- Joins the moving end of a metal bellows to the shaft inside it, so that air stays out of a vacuum valve.
- Datum: the bellows' end plane. The bellows is 30 mm outside and 18 mm inside, with thin diaphragms to be welded at the outer edge.
- Shaft: 9.96 mm, with an O-ring 7.5 × 1.5 mm in a 7.7 mm groove, 2.1 mm wide, centred on the datum. The cap slides on over this ring, bellows side first.
- Circlips hold the cap from both sides, their near faces 2.5 mm inside and 2.5 mm outside the datum.
- It moves 17 mm in a 31.5 mm bore. Air at 1 bar presses from outside, about 45 N.
- 300 a year.

The diaphragms are thin, and a thick edge would draw the heat from their weld. I therefore turn a lip on the cap 0.5 mm thick and 1 mm high, at the bellows' full 30 mm diameter. That leaves 0.75 mm all round in the bore.

Behind the lip is a disc 1.5 mm thick, ample for 45 N. A hub 14 mm across reaches 2.5 mm into the bellows, 2 mm clear of the diaphragms. Hub and disc together fill the 5 mm between the circlips and cover the O-ring groove with metal on both sides.

The bore is 10 mm, which squeezes the 1.5 mm cord into 1.15 mm, or 23%. A 0.5 mm chamfer at the hub's end leads it over the ring. The material is 304 bar, which welds cleanly.

CAD program (CadQuery, mm):

```python
"""Bellows cap."""

import cadquery as cq

EDGE = 0.5
BELLOWS_OD = 30
WELD_LIP = 1
WELD_LAND = 0.5
CAP_T, CAP_HUB_D, CAP_HUB = 2.5, 14, 2.5
SHAFT_D = 10

recess = cq.Workplane("XY").circle(BELLOWS_OD / 2 - WELD_LAND).extrude(WELD_LIP)
hub = cq.Workplane("XY", origin=(0, 0, -CAP_HUB)).circle(CAP_HUB_D / 2).extrude(CAP_HUB + WELD_LIP)

cap = (
    cq.Workplane("XY")
    .circle(BELLOWS_OD / 2)
    .extrude(CAP_T)
    .cut(recess)
    .union(hub)
    .faces(">Z")
    .workplane()
    .hole(SHAFT_D)
    .faces("<Z")
    .edges(cq.selectors.RadiusNthSelector(0))
    .chamfer(EDGE)
)

result = cap
```
